This housing rolls on an arm brace's fork, carries a slide rail above and holds a forearm cuff's pivot below; three are made a year. All lengths run from the fork's face and heights from the roll axis: two 5 × 11 × 5 mm bearings have their outer faces at 3.5 and 29.5 mm; a 2.5 mm pin, 7 mm above the axis, stands 3 mm out of the fork and must stop the roll at 90 degrees each way; a 7 × 4.8 mm steel rail starts at 15.5 mm with its foot 12 mm up and M2 screw holes at 20.5 and 35.5 mm, and its carriage runs in to 26.75 mm, 1.5 mm above that foot; and a 3 mm cross pin, at 20 mm and 11.5 mm down, carries an eye 4.6 mm wide above a 20 mm disc, which lies 3.5 mm below the pin and must tilt 25 degrees each way. The rail brings 10 N sideways from 210 mm out.

Three jobs meet in one shape, so it is printed in PA12 powder, and the fits that matter are then machined.

The body is a 19 mm barrel, which leaves 4 mm of wall round the bearings, but 2.1 mm where the eye's slot runs under the edge of the far one. Their seats are bored 0.05 mm tight. A notch in the joint face gives the stop pin its half turn.

The rail lies in a milled channel 7.02 mm wide, with rims 1.2 mm high and 2.5 mm thick. The rims, not the two small screws, take the side load. At mid-channel the moment is about 1.8 N m, and over 20.8 mm of rim it presses with 6 × 1800/(1.2 × 20.8²) = 21 MPa, against about 45 MPa for the nylon. The screws go into brass inserts, and a raised head covers the rail's end.

Below, two cheeks stand 5.2 mm apart, which leaves the eye 0.3 mm on each side. Flats on their lower corners lie on the disc at 25 degrees, so the stop has a face and not an edge.

The part in CadQuery (millimetres):

```python
"""Round holder. The long barrel, with a close channel for the size 7 rail and a head that covers the rail's end.
X = 0 lies 1.5 mm out from the fork's face, and the part runs from X = 0.5 along -X; Z is the height from the roll axis.
Only HOLDER_X and LOWER_RAIL_X count from the elbow."""

from math import cos, radians, sin
import cadquery as cq

ROLL_LIMIT = 90
TILT_LIMIT = 25
B685_D, B685_W, B685_SHOULDER_D = 11, 5, 9.6
SEAT_PRESS = 0.05
M2 = 2
M3 = 3
INSERT_D = {M2: 3, M3: 4}
INSERT_L = 4
INSERT_ROOM = 0.6
LEAD_IN = 0.4
SOFT_EDGE = 1.5
PRINT_PLAY = 0.3  # on each side of what lies or runs against a printed face
RAIL_W = 7
RAIL_H = 4.8
RAIL_PITCH = 15
RAIL_END = 5
RAIL_SEAT_W = RAIL_W + 0.02  # machined, so that its flanks take a rail's side load
ROLL_SUNK = 2
HOLDER_STACK = 26
ROLL_PIN_D = 2.5
ROLL_PIN_R = 7
BARREL_LIP = 0.5
TABLE_DROP = 3.5
EYE_D = 7
EYE_W = 4.6
CHEEK_W, CHEEK_HALF_L, CHEEK_R, CHEEK_FLAT = 12, 5, 3, 1.5
CHEEK_BORE = 3.03
CHEEK_GAP = EYE_W + 2 * PRINT_PLAY
BARREL_D, BARREL_BORE = 19, 11.4
HOLDER_X, HOLDER_L, HOLDER_PIVOT, HOLDER_DROP = -35.5, 38.5, 18.5, 11.5
BED_W, BED_RIM, RIM_RUN_OUT = 12, 1.2, 3
HEAD_Z, HEAD_W, HEAD_L, HEAD_RUN, HEAD_R = 17.5, 18, 4.5, 11.5, 3
LOWER_RAIL_X, LOWER_RAIL_Z = -49.5, 12  # the rail's near end, from the elbow, and its foot, from the roll axis


def rocker(pivot, drop):
    """The cheeks under a barrel. The flat at each lower corner lies on the turntable at that end of the tilt."""
    limit = radians(TILT_LIMIT)
    flat = [(x, -(TABLE_DROP - x * sin(limit)) / cos(limit)) for x in (CHEEK_HALF_L - CHEEK_FLAT, CHEEK_HALF_L)]
    half = [*flat, (CHEEK_HALF_L, drop - BARREL_D / 4)]
    side = cq.Workplane("XZ", origin=(-pivot, 0, -drop))
    cheeks = side.polyline([*half, *[(-x, z) for x, z in reversed(half)]]).close().extrude(CHEEK_W / 2, both=True)
    return cheeks.union(side.circle(CHEEK_R).extrude(CHEEK_W / 2, both=True))


def roll_notch():
    """The room of the stop pin in a barrel's joint face; its flat ends meet the pin at the limits of the roll."""
    limit = radians(ROLL_LIMIT)
    apex = -ROLL_PIN_D / 2 / sin(limit)
    y, z = BARREL_D * sin(limit), apex + BARREL_D * cos(limit)
    depth = BARREL_LIP + ROLL_SUNK
    joint = cq.Workplane("YZ", origin=(BARREL_LIP, 0, 0))
    stop = joint.polyline([(0, apex), (-y, z), (-y, -BARREL_D), (y, -BARREL_D), (y, z)]).close().extrude(-depth)
    return joint.circle(ROLL_PIN_R + ROLL_PIN_D / 2 + PRINT_PLAY).extrude(-depth).cut(stop)


def roll_bore(length, stack):
    """Two seats for 685 bearings, whose far faces lie stack apart, with lead-in chamfers."""
    seat_r = (B685_D - SEAT_PRESS) / 2
    shoulder_r = B685_SHOULDER_D / 2
    bore_r = BARREL_BORE / 2
    near = -ROLL_SUNK - B685_W
    far = -ROLL_SUNK - stack
    profile = [
        (BARREL_LIP, 0),
        (BARREL_LIP, seat_r + LEAD_IN),
        (BARREL_LIP - LEAD_IN, seat_r),
        (near, seat_r),
        (near, shoulder_r),
        (far + B685_W, shoulder_r),
        (far + B685_W, seat_r),
        (far, seat_r),
        (far - LEAD_IN, seat_r + LEAD_IN),
        (far - LEAD_IN, bore_r),
        (-length + LEAD_IN, bore_r),
        (-length, bore_r + LEAD_IN),
        (-length, 0),
    ]
    return cq.Workplane("XY").polyline(profile).close().revolve(360, (0, 0), (1, 0))


def cheek_bore(pivot, drop):
    """The bore of the tilt pin, with a lead-in chamfer on the -Y side."""
    r, y = CHEEK_BORE / 2, CHEEK_W / 2
    return (
        cq.Workplane("XY", origin=(-pivot, 0, -drop))
        .polyline([(0, -y), (r + LEAD_IN, -y), (r, -y + LEAD_IN), (r, y), (0, y)])
        .close()
        .revolve(360, (0, 0), (0, 1))
    )


def barrel(length, stack, pivot, drop, extra):
    """A roll housing along -X: two seats for 685 bearings, whose far faces lie stack apart, a stop notch and the cheeks of the tilt."""
    eye_room = (
        cq.Workplane("XY")
        .box(2 * EYE_D, CHEEK_GAP, 2 * EYE_D)
        .edges("|Y")
        .fillet(SOFT_EDGE)
        .translate((-pivot, 0, -drop + EYE_D / 2 + LEAD_IN - EYE_D))
    )
    return (
        cq.Workplane("YZ", origin=(BARREL_LIP, 0, 0))
        .circle(BARREL_D / 2)
        .extrude(-length - BARREL_LIP)
        .edges("%CIRCLE")
        .chamfer(LEAD_IN)
        .union(rocker(pivot, drop))
        .union(extra)
        .cut(eye_room)
        .cut(cheek_bore(pivot, drop))
        .cut(roll_bore(length, stack))
        .cut(roll_notch())
    )


def rail_hole(rail_x, number):
    """X of a rail's hole, counted from 0 at the elbow end."""
    return rail_x - RAIL_END - number * RAIL_PITCH


rail_end = LOWER_RAIL_X - HOLDER_X
face = rail_end + PRINT_PLAY

head_outline = cq.Workplane("YZ").rect(HEAD_W, 2 * HEAD_Z).extrude(-HOLDER_L).edges("|X").fillet(HEAD_R)
head = (
    cq.Workplane("XZ")
    .polyline([
        (face, 0),
        (face + HEAD_RUN, 0),
        (face + HEAD_RUN, BARREL_D / 2 - 2),
        (face + HEAD_L, HEAD_Z),
        (face, HEAD_Z),
    ])
    .close()
    .extrude(HEAD_W / 2, both=True)
    .intersect(head_outline)
)

bed_l = HOLDER_L + face - 1
bed_h = LOWER_RAIL_Z + BED_RIM
rail_seat = cq.Workplane("XY").box(bed_l, RAIL_SEAT_W, RAIL_H, centered=(False, True, False))
run_out = cq.Workplane("XY").box(RIM_RUN_OUT, BED_W, BED_RIM, centered=(False, True, False))
bed = (
    cq.Workplane("XY")
    .box(bed_l, BED_W, bed_h, centered=(False, True, False))
    .edges("|X")
    .fillet(1)
    .translate((face - bed_l, 0, 0))
    .cut(rail_seat.translate((face - bed_l, 0, LOWER_RAIL_Z)))
    .cut(run_out.translate((face - RIM_RUN_OUT, 0, LOWER_RAIL_Z)))
)
top = head.union(bed)

inserts = (
    cq.Workplane("XY", origin=(0, 0, LOWER_RAIL_Z))
    .pushPoints([(rail_hole(rail_end, number), 0) for number in (0, 1)])
    .circle(INSERT_D[M2] / 2)
    .extrude(-(INSERT_L + INSERT_ROOM))
)
holder = barrel(HOLDER_L, HOLDER_STACK, HOLDER_PIVOT, HOLDER_DROP, top).cut(inserts)

result = holder
```
